- Covers the belt drive on the right flank of a robot's wrist, against wash water and knocks from panels.
- Datum: the tilt axis on the flat cheek; x forward, y up, z outward.
- The cheek is 216 high, with a half round of R108 about the axis in front, and is flat back to x −322.
- Under the cover: a round housing, 189 across, on the axis up to z 44, with its screw heads up to z 54; on it a pulley, 108 across, whose belt runs back to a second one, with screw heads up to z 86.5 at x 0 and −223; round the second a motor mount, 156 high from x −277 to −159, with screw heads up to z 62.
- The cheek has M5 threads, 10 deep, at (−84, ±72), (−140, ±72) and (−299, ±40).
- A soft gasket, 3 thick, with an ear 16 wide round each thread against water from the screw holes, must be squeezed to 2 all round, however hard the screws are pulled.
- Mass at the wrist costs payload.
- Quantity: 200 a year.

A deep shell with posts inside suits a sand casting at this number, and A356 keeps it light. Walls are 6 thick with 2° of draft, and the outer edge is rounded by R34, so panels slide off.

It stands 93 high over its rim. With the 2 mm gap the ceiling lies at z 89, 2.5 above the screw heads.

The round housing nearly fills the front, so no post fits there. The first posts stand just behind it, and the front end reaches 192 beyond them. Each post is 14 across with a foot of 9 that stands 2 below the rim. The feet bear on the cheek, so they set the gasket's gap, not the screws. That holds only until a foot yields: an M5 of class 12.9 at its full 10 N m pulls 12 kN, 300 MPa on the foot's 40 mm², and A356 yields near 200. So the screws are drawn to 4 N m, about 4.8 kN and 120 MPa. Pulled harder, they can still crush the feet, so as drawn the cover misses this need. The feet must grow to 12 across, for 135 MPa at the full 12 kN, and the posts and the gasket's holes and ears by 3 with them. Rim and feet are milled from 4 mm of stock.

Counterbores 23 deep let M5 × 80 screws reach 8 into the cheek. The two rear ones fall in the rounded edge, so flat bosses 26 across give the drill a square start.

The part in FreeCAD (millimetres):

```python
"""Right cover, drawn from its rim: z = 0 lies 2 above the cheek."""

import math
import FreeCAD as App
import Part
from FreeCAD import Vector

CLEAR = {3: 3.4, 4: 4.5, 5: 5.5, 6: 6.6, 8: 9, 10: 11, 12: 13.5, 16: 17.5, 20: 22}
SINK = {3: 6.5, 4: 8, 5: 10, 6: 11, 8: 15, 10: 18, 12: 20, 16: 26, 20: 40}
FORK_R = 108
FORK_CORNER = 70
FAR_COVER_REAR = -322
COVER_WALL = 6
COVER_EDGE = 34
FAR_COVER = 93
COVER_GAP = 2
COVER_FOOT = 9
COVER_STOCK = COVER_GAP + 2
COVER_THREAD = 8
FAR_SCREW = 80
COVER_BOSS = (13, 20)  # radius and depth
FAR_POSTS = [(x, y) for x, high in ((-84, 72), (-140, 72), (-299, 40)) for y in (-high, high)]


def plan_slab(rear, inset, z0, z1, taper, edge):
    """The cheek outline, drafted from z0 to z1, with its top edge rounded."""
    top_inset = inset + (z1 - z0) * math.tan(math.radians(taper))
    slab = Part.makeLoft([cheek_outline(rear, inset, z0), cheek_outline(rear, top_inset, z1)], True, True)
    return slab.makeFillet(edge, [e for e in slab.Edges if e.CenterOfMass.z > z1 - 0.01])


def boss(x, y, z, r, depth, draft=3):
    """A drafted boss with a rounded top at z."""
    foot = r + depth * math.tan(math.radians(draft))
    cone = Part.makeCone(foot, r, depth, Vector(x, y, z - depth))
    return cone.makeFillet(2, [e for e in cone.Edges if e.CenterOfMass.z > z - 0.01])


def holes(places, d, depth, top):
    return [Part.makeCylinder(d / 2, depth, Vector(x, y, top - depth)) for x, y in places]


def cheek_outline(rear, inset, z):
    r, corner = FORK_R - inset, FORK_CORNER - inset
    back = rear + inset
    cx, cy = back + corner, r - corner
    up = Vector(0, 0, 1)
    return Part.Wire([
        Part.makeCircle(r, Vector(0, 0, z), up, 0, 90),
        Part.makeLine(Vector(0, r, z), Vector(cx, r, z)),
        Part.makeCircle(corner, Vector(cx, cy, z), up, 90, 180),
        Part.makeLine(Vector(back, cy, z), Vector(back, -cy, z)),
        Part.makeCircle(corner, Vector(cx, -cy, z), up, 180, 270),
        Part.makeLine(Vector(cx, -r, z), Vector(0, -r, z)),
        Part.makeCircle(r, Vector(0, 0, z), up, 270, 360),
    ])


def cover_outside(rear, high, posts):
    cover = plan_slab(rear, -0.1, -COVER_STOCK, high, 2, COVER_EDGE)
    for x, y in posts:
        if x - rear < COVER_EDGE:  # a flat for the drill, where a screw stands in the round edge
            cover = cover.fuse(boss(x, y, high, *COVER_BOSS))
    room = plan_slab(rear, COVER_WALL, -COVER_STOCK, high - COVER_WALL, 2, COVER_EDGE - COVER_WALL)
    cover = cover.cut(room)
    depth = high + COVER_STOCK - COVER_WALL + 1
    root = 7 + depth * math.tan(math.radians(1.5))
    pillars = [Part.makeCone(7, root, depth, Vector(x, y, -COVER_STOCK)) for x, y in posts]
    return cover.fuse(pillars).removeSplitter()


def cover_sink(high, screw):
    return high + COVER_GAP + COVER_THREAD - screw


rear = FAR_COVER_REAR
high = FAR_COVER
posts = FAR_POSTS
screw = FAR_SCREW

lid = cover_outside(rear, high, posts)
lid = lid.cut(Part.makeBox(FORK_R - rear + 10, 2 * FORK_R + 10, 10, Vector(rear - 5, -FORK_R - 5, -10)))
feet = [Part.makeCylinder(COVER_FOOT / 2, COVER_GAP, Vector(x, y, -COVER_GAP)) for x, y in posts]
lid = lid.fuse(feet).removeSplitter()
lid = lid.cut(holes(posts, CLEAR[5], high + COVER_GAP, high))
lid = lid.cut(holes(posts, SINK[5], cover_sink(high, screw), high))

result = lid.removeSplitter()
Part.show(result)
```
